Design the outer cover for the left face of a plier handle. It shields a folded blade and stops it when open. Datum: the blade's pivot, x to the butt, y to the handle's back, z outward from mid-handle.

The cover sits on the edge of a 1.21 mm wall (outer face z = 5.04). That edge is at y = 7.5 at the pivot and falls to 7.0 at x = 90; two lugs, 0.9 mm high, stand on it at x = 16 to 20 and 80 to 84. The blade fills z = 5.34 to 7.62 and slides in 0.35 mm higher. It swings out toward -y, and its thumb slot (x = 11 to 32, y = -3 to -6.5) must stay in reach. Open, its shoulder arrives at x = -3.4, y = 6.1 to 9, with 510 N.

Clear a 13 mm cap at the pivot and a 6.7 mm screw head at (90, 0). Stay within z = 11. The hand squeezes this cover. Yearly need: 60,000.

A shallow trough in these numbers is a drawn part. I use 0.91 mm 420 stainless, blanked and drawn with a 1.8 mm inner radius, twice the thickness. It is welded to the wall's edge and then hardened with it.

The flange lies on the wall's edge, so the squeeze passes straight into the wall. Two notches fit the lugs; the one at x = 16 has only 0.02 mm play and sets the stop's position. The flange runs forward to x = -3.4, where its end meets the blade's shoulder on about 2.0 x 0.9 mm: 510 / 1.8 = 283 MPa.

The outer face is at 9.32 mm. Shallow embossing, 0.35 mm deep, leaves 8.06 mm inside, just over the 7.97 mm that the blade needs as it slides in. The front is cut on a slant from (15, 5) to (35, -7) to bare the thumb slot. A 7.2 mm hole clears the screw head. The embossed panel has no windows: the blade's folded edge runs beneath it, from y = 3.1 at x = 55 to y = 1.5 at x = 81, only 2.5 mm below the panel's outer face, and a fingertip pressed into a window nearly 6 mm high could reach the edge.

The model, in CadQuery:

```python
"""Left cheek: drawn with z outward, then mirrored, so that outward is -z in the finished part."""

import cadquery as cq
from math import radians, tan

FRAME_T, CHEEK_T, BLADE_T, OPENER_T, DRIVER_T = 1.21, 0.91, 2.28, 1.9, 2.66
SHIM_T = 0.3
CHANNEL = 2 * OPENER_T + DRIVER_T + 4 * SHIM_T
WALL_IN = CHANNEL / 2
WALL_OUT = WALL_IN + FRAME_T
BLADE_Z = WALL_OUT + SHIM_T
BLADE_TOP = BLADE_Z + BLADE_T
CAP_Z, CAP_H = BLADE_TOP + SHIM_T, 1.4
CHEEK_TOP = CAP_Z + CAP_H
BUTT = (90, 0)
BACK_Y, BACK_TILT = 8.4, -0.3  # the flange's outer face: y at the pivot, and its tilt in degrees


def back(x, inset=CHEEK_T):
    return x, BACK_Y + x * tan(radians(BACK_TILT)) - inset


LUGS, LUG_L = [(16, 0.02), (80, 0.2)], 4  # x and play: they stand in notches of the cheek's flange and place its stop
DRAW_R, EMBOSS, EMBOSS_SLOPE, FLANGE_TOP, STOP_X, CHEEK_FROM, RELIEF_X = 1.8, 0.35, 45, 6.7, 3.4, 14.3, 90
STOP_LUG = [(3, FLANGE_TOP), (0, 7.3), (-5, 7.3)]  # x, z: the end of the flange stops an open blade
CHEEK_SHELL = [back(-10, 0), (-10, -22), (96.4, -8.1, 5), (98, -1.5, 9), (*back(93.7, 0), 6.5)]
FLANGE_FROM, FLANGE_FOOT = -STOP_X, WALL_IN + 0.2  # the flange lies on the edge of the wall
CHEEK_TRIM = [(FLANGE_FROM, 10), (FLANGE_FROM, 6.5), (CHEEK_FROM, 6.5), (15.1, 5, 1.5), (35.3, -7.1, 5), (60, -5.9), (84.5, -4.9, 5), (91.5, -11.3), (100, -11.3), (100, 10),
              (91.2, 10), (90.6, 7.5, 0.5), (91.7, 6.5, 0.4), (90, 5.8, 0.8), (89.2, 8)]
PANEL = [(23, 4.9, 0.7), (36.3, -3.5, 3), (81.6, 0.3, 1.5), (84.5, 4.7, 1)]  # left whole: the folded blade's edge runs beneath it
BAND = [(20, -6.9), (20, -15), (97.2, -15), (82.2, -0.9, 4)]
CHEEK_HOLE = 7.2  # clears the head of the butt screw


def outline(corners):
    """A closed wire, ready to extrude; a corner's third number is its radius."""
    points = [cq.Vector(*c[:2]) for c in corners]
    face = cq.Face.makeFromWires(cq.Wire.makePolygon(points, close=True))
    for point, corner in zip(points, corners):
        if len(corner) > 2:
            vertex = min(face.Vertices(), key=lambda v: (v.Center() - point).Length)
            face = face.fillet2D(corner[2], [vertex])
    return cq.Workplane(obj=face.outerWire()).toPending()


def cheek_form(inset):
    """The solid under the cheek's outer face (inset 0) or its inner face."""
    top = CHEEK_TOP - inset
    shell = outline(CHEEK_SHELL)
    if inset:
        shell = shell.offset2D(-inset)
    form = (
        shell.extrude(top)
        .edges(">Z")
        .filter(lambda e: e.Center().x > 0)
        .fillet(DRAW_R + CHEEK_T - inset)
    )
    for recess in (PANEL, BAND):
        form = form.cut(outline(recess).extrude(2 * EMBOSS, taper=-EMBOSS_SLOPE).translate((0, 0, top - EMBOSS)))
    return form


def make_right_cheek():
    trim = outline(CHEEK_TRIM).extrude(CHEEK_TOP + 1)
    trim = trim.cut(cq.Workplane().center(*BUTT).circle(CHEEK_HOLE / 2).extrude(CHEEK_TOP + 1))

    side = (
        cq.Workplane("XZ")
        .polyline([(-5, FLANGE_FOOT), (RELIEF_X, FLANGE_FOOT), (RELIEF_X, WALL_OUT), (100, WALL_OUT), (100, 10), (CHEEK_FROM, 10), (CHEEK_FROM, FLANGE_TOP), *STOP_LUG])
        .close()
        .extrude(12, both=True)
    )

    cheek = (
        cheek_form(0)
        .cut(cheek_form(CHEEK_T))
        .intersect(trim)
        .intersect(side)
        .cut(cq.Workplane(origin=(0, -12, 0)).box(100, 12, WALL_OUT, centered=False))
    )
    for x, play in LUGS:
        cheek = cheek.cut(cq.Workplane(origin=(x - play, 0, 0)).box(LUG_L + 2 * play, 12, WALL_OUT, centered=False))
    return cheek


result = make_right_cheek().mirror("XY")
```
